Design the rotor shaft of a 6,000 rpm servo motor. Distances are behind the mounting face.
- Shaft end: plain, 14 k6, 30 mm ahead of the face, M5 centre hole.
- Lip seal for 16 mm: 1 to 8 mm.
- Fixed bearing 6203, bore 17: 11 to 23 mm, held from the front by a 1 mm circlip and a 0.3 mm shim.
- Core and end discs, bore 20: 41 to 131 mm.
- Bearing 6201, bore 12: 178 to 188 mm, then a sleeve to 194 mm.
- Resolver rotor, bore 9.52: 194 to 210 mm, with a 3 x 3 x 8 key. An M8 x 1 nut over a 2 mm washer clamps it with 5.5 kN.
- A circuit board stands at 221 mm.

A belt pulls 300 N at the middle of the shaft end; peak torque is 11.3 N m. Yearly volume is 12,000.

Everything must slide on from one end or the other, so the diameters fall away both ways from a 23 mm collar. The collar locates the front bearing on one side and the first end disc on the other.

At the root of the 14 mm end, bending is 17 MPa and torsion 21 MPa, about 40 MPa combined. C45 carries that easily, and its seal track can be hardened against wear from the lip.

The core seat has a straight knurl, which bites into the sheets and passes the torque without a key. Its crests rise to 20.2 mm; the program draws the seat plain, at 20.01 mm. Behind it a 17 mm neck gives the rear bearing its shoulder. The bearing seats are ground to 17.01 and 12.01 mm for a tight fit.

At the tail a keyway 1.8 mm deep sets the resolver's angle. The thread's relief, 6.4 mm, is the weakest place under the nut: 5,500 / 32 = 170 MPa. The shaft ends at 219.5 mm, 1.5 mm short of the board.

It is turned from bar, milled, hardened and ground. To grind both bearing seats true to each other it runs between centres. The M5 hole's countersink takes the front one; with nothing to match it in the tail, the shaft could be held at one end only, so a 60 degree centre hole, 4 mm wide at its mouth, is sunk there too. Inside the thread's 6.8 mm root that leaves a wall of 1.4 mm. Its 2 mm pilot ends 4.6 mm deep, 4.9 mm short of the relief, which keeps its full section.

CAD program (FreeCAD, mm):

```python
"""Shaft."""

from math import radians, tan
import FreeCAD as App
import Part
from FreeCAD import Vector

FLANGE_T = 8
SEAL = (16, 30, 7)  # DIN 3760 bore, outside, width
FRONT_BEARING = (17, 40, 12, 24.4)  # 6203: bore, outside, width, over the inner ring
FRONT_BEARING_AT, SEAL_TRACK_END = 11, 8
FRONT_BEARING_END = FRONT_BEARING_AT + FRONT_BEARING[2]
SHAFT_CLIP = (16.2, 1, 1.1)  # DIN 471 17: groove diameter, clip, groove width
SHIM = (17.1, 24, 0.3)  # DIN 988, chosen in steps of 0.05 to fill the gap between circlip and inner ring
SHAFT_CLIP_AT = FRONT_BEARING_AT - SHIM[2] - SHAFT_CLIP[1]
LEAD_IN = 0.5
HOUSING_L = 136
STACK_L = 80
STACK_AT = 46
SHAFT_D, SHAFT_L = 14.01, 30  # plain end 14 k6 x 30, centre hole DIN 332 M5
CENTRE_THREAD, CENTRE_DRILL = 12.5, 17
TAIL_CENTRE = (4, 2, 4)  # 60 degrees, for grinding between centres: mouth, pilot, depth to the pilot's point
COLLAR_D, CORE_BORE, NECK_D = 23, 20, 17
BEARING_FIT, SHAFT_EDGE = 0.01, 0.3
CORE_FIT = 0.01  # the core seat's straight knurl, with crests at 20.2, is drawn plain
DISC_T = 5
KEY_W = 3
KEY_L = 8
KEY_SEAT = 1.8
NUT_WASHER = (8.4, 18, 2)  # DIN 6796
NUT_D = 8
NUT_H = 6.5
NUT_RELIEF_D, NUT_RELIEF_W = 6.4, 2
REAR_AT = FLANGE_T + HOUSING_L
REAR_BEARING = (12, 32, 10, 18.4)  # 6201
REAR_BEARING_S = 34
WEB_S = 46
WEB_T = 4
RESOLVER_S = WEB_S + WEB_T
RESOLVER_L = 16
RESOLVER_BORE = 9.52
KEY_S = RESOLVER_S + 7
NUT_S = RESOLVER_S + RESOLVER_L + NUT_WASHER[2]
SHAFT_END_S = NUT_S + NUT_H + 1


def half_section(points):
    """The face to revolve about z, from points (diameter, z)."""
    corners = [Vector(d / 2, 0, z) for d, z in points]
    return Part.Face(Part.makePolygon(corners + corners[:1]))


def drilled(diameter, thread, drill):
    """A blind tapped hole with its core drill, going down from z = 0."""
    core = diameter - {3: 0.5, 4: 0.7, 5: 0.8}[diameter]
    section = half_section([(0, 0), (diameter, 0), (diameter, -thread), (core, -thread), (core, -drill), (0, -drill - core / 2 / tan(radians(70)))])
    return section.revolve(Vector(0, 0, 0), Vector(0, 0, 1), 360)


def shaft_steps():
    """Diameters of the shaft, each with the place where it ends; z = 0 is the mounting face."""
    tail = REAR_AT + RESOLVER_S + RESOLVER_L
    return [(SHAFT_D, 0), (SEAL[0], SEAL_TRACK_END), (FRONT_BEARING[0] + BEARING_FIT, FRONT_BEARING_END),
            (COLLAR_D, STACK_AT - DISC_T), (CORE_BORE + CORE_FIT, STACK_AT + STACK_L + DISC_T + 1), (NECK_D, REAR_AT + REAR_BEARING_S),
            (REAR_BEARING[0] + BEARING_FIT, REAR_AT + RESOLVER_S - LEAD_IN), (RESOLVER_BORE - 0.02, tail - NUT_RELIEF_W), (NUT_D, REAR_AT + SHAFT_END_S)]


def shoulder(diameter, beside, z, way):
    """The corner of a step, chamfered if it stands over the step beside it; a low step is all chamfer."""
    if beside > diameter:
        return [(diameter, z)]
    if diameter - beside < 1.2:
        return [(diameter, z + way * LEAD_IN)]
    return [(diameter - 2 * SHAFT_EDGE, z), (diameter, z + way * SHAFT_EDGE)]


def shaft_points():
    """The shaft's outline (diameter, z), with a chamfer wherever something is pushed on."""
    points, start, steps = [], -SHAFT_L, shaft_steps()
    for k, (diameter, end) in enumerate(steps):
        before, after = steps[k - 1][0] if k else 0, steps[k + 1][0] if k + 1 < len(steps) else 0
        points += shoulder(diameter, before, start, 1) + shoulder(diameter, after, end, -1)[::-1]
        start = end
    return points


def shaft_grooves():
    """The circlip's groove and the thread's relief: root diameter, from, width."""
    return [(SHAFT_CLIP[0], SHAFT_CLIP_AT, SHAFT_CLIP[2]), (NUT_RELIEF_D, shaft_steps()[-2][1], NUT_RELIEF_W)]


def key_floor():
    """The keyway's floor, with z outward; the magnets and the resolver's zero are set from it."""
    return App.Placement(Vector(0, shaft_steps()[-2][0] / 2 - KEY_SEAT, REAR_AT + KEY_S),
                         App.Rotation(Vector(0, 0, 1), Vector(1, 0, 0), Vector(0, 1, 0), "ZXY"))


def keyway():
    """The round-ended slot for the key, cut outward from its floor."""
    r = KEY_W / 2
    a = KEY_L / 2 - r
    outline = Part.Wire([
        Part.LineSegment(Vector(-a, -r, 0), Vector(a, -r, 0)).toShape(),
        Part.Arc(Vector(a, -r, 0), Vector(a + r, 0, 0), Vector(a, r, 0)).toShape(),
        Part.LineSegment(Vector(a, r, 0), Vector(-a, r, 0)).toShape(),
        Part.Arc(Vector(-a, r, 0), Vector(-a - r, 0, 0), Vector(-a, -r, 0)).toShape(),
    ])
    return Part.Face(outline).extrude(Vector(0, 0, KEY_W)).transformed(key_floor().toMatrix())


centre_hole = drilled(5, CENTRE_THREAD, CENTRE_DRILL)
shaft = half_section([(0, -SHAFT_L), *shaft_points(), (0, REAR_AT + SHAFT_END_S)]).revolve(Vector(0, 0, 0), Vector(0, 0, 1), 360)
for root, start, width in shaft_grooves():
    groove = half_section([(root, start), (COLLAR_D, start), (COLLAR_D, start + width), (root, start + width)])
    shaft = shaft.cut(groove.revolve(Vector(0, 0, 0), Vector(0, 0, 1), 360))

shaft = shaft.cut(centre_hole.rotated(Vector(0, 0, 0), Vector(1, 0, 0), 180).translated(Vector(0, 0, -SHAFT_L)))
shaft = shaft.cut(Part.makeCone(4, 2, 2 / tan(radians(30)), Vector(0, 0, -SHAFT_L)))

mouth, pilot, depth = TAIL_CENTRE
tail_end = REAR_AT + SHAFT_END_S
tail_centre = half_section([(0, tail_end), (mouth, tail_end), (pilot, tail_end - (mouth - pilot) / 2 / tan(radians(30))), (pilot, tail_end - depth),
                            (0, tail_end - depth - pilot / 2 / tan(radians(60)))])
shaft = shaft.cut(tail_centre.revolve(Vector(0, 0, 0), Vector(0, 0, 1), 360))
shaft = shaft.cut(keyway())

result = shaft.removeSplitter()
Part.show(result)
```
